A flat water tank slides under a cleaning robot from behind, and a latch at each side keeps it there. One part per side serves as both push button and catch; a million a year.

Datum: r outward from the robot's axis along the push, z up from the button's centre.

- The tank's wall has a window 24.3 mm wide, from z = −4.85 to the tank's top plate at 4.85.
- The plate, 1.7 mm thick, has a slot 4.5 mm wide from r = 154.47 to 162.03. Its ends stop the travel of 3.5 mm.
- Above it a fixed lug begins at r = 160.5, from z = 6.85 to 8.85, with its face 2.2 mm to one side of the button's middle. Latched, the part stands against that face; pushed in, it must pass. Behind the face the lug slopes outward, by 0.7 mm for each millimetre sideways. It hangs from the robot's deck, whose underside is at z = 8.85 over the whole catch.
- The tank leaves straight to the rear, 22° off square to the push: for each millimetre sideways, past the lug, it carries the part 0.4 mm outward.
- A spring, 5 mm outside and 4 mm inside, pushes outward from r = 154.5. It needs about 16 mm at rest.
- A tug on the tank loads each latch with 10 N, sideways to the push.
- Wet hands, splashes.

Both jobs fit in one ABS moulding, the same for both sides because it is symmetrical about its middle.

The button is 24 × 9.3 mm, with 0.15 mm free at each side of the window. It is hollow from behind, with 1.5 mm walls and a 1.6 mm face that ends at r = 172.3. A peg 3.6 mm across and 3 mm long centres the spring, which then has 16.2 mm.

The catch is 4 mm wide and stands behind the button's upper edge, from r = 158 to 162. That length fills the slot but for the travel, so the slot stops it both ways. It rises to z = 8.55 and laps the lug by 1.5 mm. Pushed in by 3.5 mm, it clears the lug by 2 mm at first. On the tank's way out, the catch's last corner goes 4.2 mm sideways to the lug's tip and so comes 1.7 mm outward, which leaves 0.3 mm free there.

A neck of 4 × 1.4 mm joins catch and button. With 10 N acting 3.8 mm above it, the neck would see about 18 MPa of shear if it carried everything. The slot's side, 0.25 mm away, supports the catch if it yields further.

The part in CadQuery (millimetres):

```python
"""Tank button. Pressed inward along -z, it draws its catch from behind the fixed lug. Here z is the brief's r, and y is the brief's z."""

import cadquery as cq

RIB_DRAFT = 0.6

DECK_Z = 22
TANK_Z = (3.5, 18)
BUTTON = (24, 9.3)
BUTTON_R = (162.3, 172.3)
CATCH_R = (158, 162)


def block(x, y, z, draft=RIB_DRAFT, r=0):
    """A block over the ranges x and y, pulled from z[0] to z[1]."""
    plan = cq.Sketch().rect(x[1] - x[0], y[1] - y[0])
    if r:
        plan = plan.vertices().fillet(r)
    return (
        cq.Workplane("XY", origin=(sum(x) / 2, sum(y) / 2, z[0]))
        .placeSketch(plan)
        .extrude(z[1] - z[0], taper=draft)
    )


def spread(middle, width):
    return middle - width / 2, middle + width / 2


BUTTON_Z = TANK_Z[1] - 0.2 - BUTTON[1] / 2

back, face = BUTTON_R

cavity = block(spread(0, BUTTON[0] - 3), spread(0, BUTTON[1] - 3), (back, face - 1.6), r=2.5)
neck = block(spread(0, 4), (BUTTON[1] / 2 - 1.45, BUTTON[1] / 2 - 0.02), (back, CATCH_R[1]), 0)
catch = block(spread(0, 4), (BUTTON[1] / 2 - 1.5, DECK_Z - 0.3 - BUTTON_Z), CATCH_R[::-1])
peg = cq.Workplane("XY", origin=(0, 0, face - 1.6)).circle(3.6 / 2).extrude(-3, taper=5)

button = (
    block(spread(0, BUTTON[0]), spread(0, BUTTON[1]), (back, face), r=4)
    .faces(">Z")
    .edges()
    .fillet(1)
    .cut(cavity)
    .union(neck)
    .union(catch)
    .union(peg)
)

result = button
```
